The boom of a handling arm is two parallel steel tubes, with a hydraulic cylinder working in the gap between them. The tubes must be joined near their foot so that they bend sideways as one.

- Tubes: 100 deep, 50 wide, 5 mm wall, outside corners R 7, in weldable structural steel. The gap between them is 90 mm.
- The gap has to stay free. The front faces, which are flush, may be used between 200 and 450 mm above the boom's pivot.
- Sideways load: 1,400 N m when the arm swings round and stops. With the tubes 140 mm between centres, that is 10 kN along each, in opposite directions.
- The load reverses at every swing, over two shifts.
- One per boom, 25 a year.

The cylinder keeps bars and webs out of the gap, so the tie is a flat plate welded across the two front faces. It is laser-cut from 6 mm S355, which welds well to the tubes.

Its height does the work. The 10 kN bends it in its own plane where it leaves each tube's flat face, 52 mm from the middle (half the gap and the R 7 corner): 10,000 × 52 / (6 × 192² / 6) = 14 MPa. That is low enough for a welded joint that reverses all day. Narrow straps would flex and put that bending into their weld ends.

The width is 176 mm. Each side edge stops where the tube's corner radius begins, so the plate lies on flat metal, and a fillet weld runs from its edge down onto the rounded corner. At 192 mm long it fits the free stretch.

The part in FreeCAD (millimetres):

```python
"""Tie plate. Drawn flat, its middle on the origin and its length along Y; TIE_PLATE gives the heights of its ends above the boom's pivot."""

import FreeCAD as App
import Part
from FreeCAD import Vector

FORK_INNER = 45
BEAM = (100, 50, 5, 7)  # depth, width, wall, corner
BOOM_SIDE = FORK_INNER + BEAM[1]
TIE_PLATE = (240, 432)
PLATE_T = 6


def make_flat(w, h, t, corner=2):
    plate = Part.makeBox(w, h, t, Vector(-w / 2, -h / 2, 0))
    corners = [e for e in plate.Edges if e.BoundBox.ZLength > t / 2]
    return plate.makeFillet(corner, corners)


def make_tie_plate():
    return make_flat(2 * (BOOM_SIDE - BEAM[3]), TIE_PLATE[1] - TIE_PLATE[0], PLATE_T)


result = make_tie_plate()
Part.show(result)
```
